Each end of an underwater vehicle's round hull is closed by a flange that slides into the tube, and this part ties that flange to the frame. Seen along the hull's axis, the flange's rim is 110 mm across and 10 mm wide, with two radial M3 threads, 7 mm deep, in the middle of its width, 30° either side of straight down. Two 8 mm rods with M3 threaded ends run parallel to the axis from the frame; they butt against one flat face of the part, 60 mm from the axis and 32° below horizontal on each side. The hull weighs 3.1 kg. Air sealed in at 20 °C and warmed to 50 °C pushes the flange out with about 87 N. The part sits in sea water; 600 a year.

The 87 N is small, so the shape follows from where the screws are. I cut a crescent from 10 mm 6061 plate by laser. It matches the rim's width and hugs its underside from one rod to the other.

The crescent is 8 mm deep, from the rim's 55 mm radius to 63 mm. Two M3 × 14 countersunk screws pass through it radially and enter the flange by 6 mm, carrying 44 N each in shear. Their heads are 6.7 mm across on the 10 mm edge, which leaves 1.6 mm on either side.

At the ends, round ears of 4.8 mm radius surround the 3.4 mm holes for the rods' screws. They leave 3.1 mm of metal outside each hole and 3.3 mm toward the flange. The plate is tumbled to break its edges, then anodised. It is the same from both faces, so one piece fits either end of the hull.

The model, in CadQuery:

```python
"""Saddle."""

import math
import cadquery as cq

CLEAR = {2: 2.4, 2.5: 2.9, 3: 3.4, 4: 4.5, 5: 5.5}
SINK = 2.24  # a countersunk head, in diameters
HULL_D = 110
HOLD_ANGLES = (240, 300)  # radial screws from the saddle into the flange
PLATE_T, SADDLE_R, EAR_R = 10, 63, 5
TIE_ROD_R = 60
TIE_ROD_ANGLE = 32
TIE_ROD_X = TIE_ROD_R * math.cos(math.radians(TIE_ROD_ANGLE))
TIE_ROD_DROP = TIE_ROD_R * math.sin(math.radians(TIE_ROD_ANGLE))
SIDES = (-1, 1)


def polar(radius, angle):
    return radius * math.cos(math.radians(angle)), radius * math.sin(math.radians(angle))


def radial(radius, z):
    return [
        cq.Plane(origin=(*polar(radius, angle), z), xDir=(0, 0, 1), normal=(*polar(1, angle), 0))
        for angle in HOLD_ANGLES
    ]


SADDLE_EARS = [(s * TIE_ROD_X, -TIE_ROD_DROP) for s in SIDES]
SADDLE_SINKS = radial(SADDLE_R, PLATE_T / 2)


def make_saddle():
    """Screwed under a flange: the two saddles and their tie rods keep the flanges in the tube."""
    sector = (
        cq.Workplane("XY")
        .polyline([
            (0, 0),
            (2 * TIE_ROD_X, -2 * TIE_ROD_DROP),
            (2 * TIE_ROD_X, -HULL_D),
            (-2 * TIE_ROD_X, -HULL_D),
            (-2 * TIE_ROD_X, -2 * TIE_ROD_DROP),
        ])
        .close()
        .extrude(PLATE_T)
    )
    ears = cq.Workplane("XY").pushPoints(SADDLE_EARS).circle(EAR_R - 0.2).extrude(PLATE_T)
    hull = cq.Workplane("XY").circle(HULL_D / 2).extrude(PLATE_T)
    tie_rods = cq.Workplane("XY").pushPoints(SADDLE_EARS).circle(CLEAR[3] / 2).extrude(PLATE_T)

    part = (
        cq.Workplane("XY")
        .circle(SADDLE_R)
        .extrude(PLATE_T)
        .intersect(sector)
        .union(ears)
        .cut(hull)
        .cut(tie_rods)
    )
    for plane in SADDLE_SINKS:
        part = part.copyWorkplane(cq.Workplane(plane)).cskHole(CLEAR[3], SINK * 3, 90, depth=PLATE_T)
    return part


result = make_saddle()
```
